One plain bush is to serve every slow pivot of a pipe crawler: scissor links, track legs, a measuring wheel and its arm, and the tail of a lead screw. That makes 170 a year. It goes into a 14 mm hole in a part 10 mm thick or more. A 10 mm pin or shoulder screw runs in it; the screw's shoulder is 12 to 12.25 mm long and clamps nothing but its own seat, so the moving part must stay free endwise. Some bushes lie in a recess 18.5 mm across and 1.2 mm deep. The highest load is about 1,050 N, on a scissor's middle pivot, with slow swinging of a few tens of degrees. The lead screw turns at 133 rpm, almost unloaded. Nobody will grease it, and it works in water and grit at up to 50 °C.

With no grease and plenty of water, I want a material that runs dry and can't rust. Acetal does both and turns quickly from bar.

The load spreads over 10 × 11.85 mm of bore: 1,050 / 118 is about 9 MPa. That is over the 7 MPa that the strictest handbooks allow a dry acetal bearing, and under the 14 MPa of the most generous. I accept it because the swings are slow and short, so they make hardly any heat, and acetal at 50 °C yields only at about 50 MPa.

The body is 14.08 mm, so it presses into its hole with 0.08 of interference. The bore closes by up to that amount. I therefore turn it to 10.2, which leaves about 0.12 of play on the pin when cold and some room for the plastic to swell when hot and wet.

The body is 10 mm long and the flange 1.85 thick, 11.85 in all. Under the shortest shoulder of 12 mm that leaves 0.15 of end play. The flange is 18 mm across, to fit the recess, and keeps the moving part off its neighbour. A 0.5 mm chamfer starts the press fit.

The part in CadQuery (millimetres):

```python
"""Pivot bush. Its bore closes as it is pressed in, and further when hot and wet, and still runs free on a pin of 10."""

import cadquery as cq

BUSH_D = 14
BUSH_BORE = 10.2
BUSH_FLANGE = 2
BUSH_END_PLAY = 0.15  # comes off the flange, as a shoulder ISO 7379 is 12 to 12.25 long
LINK_T = 10

r, flange = BUSH_D / 2 + 0.04, BUSH_FLANGE - BUSH_END_PLAY

result = (
    cq.Workplane("XZ")
    .polyline([
        (BUSH_BORE / 2, flange - 0.3),
        (BUSH_BORE / 2 + 0.3, flange),
        (9, flange),
        (9, 0),
        (r, 0),
        (r, -LINK_T + 0.5),
        (r - 0.5, -LINK_T),
        (BUSH_BORE / 2, -LINK_T),
    ])
    .close()
    .revolve(360, (0, 0), (0, 1))
)
```
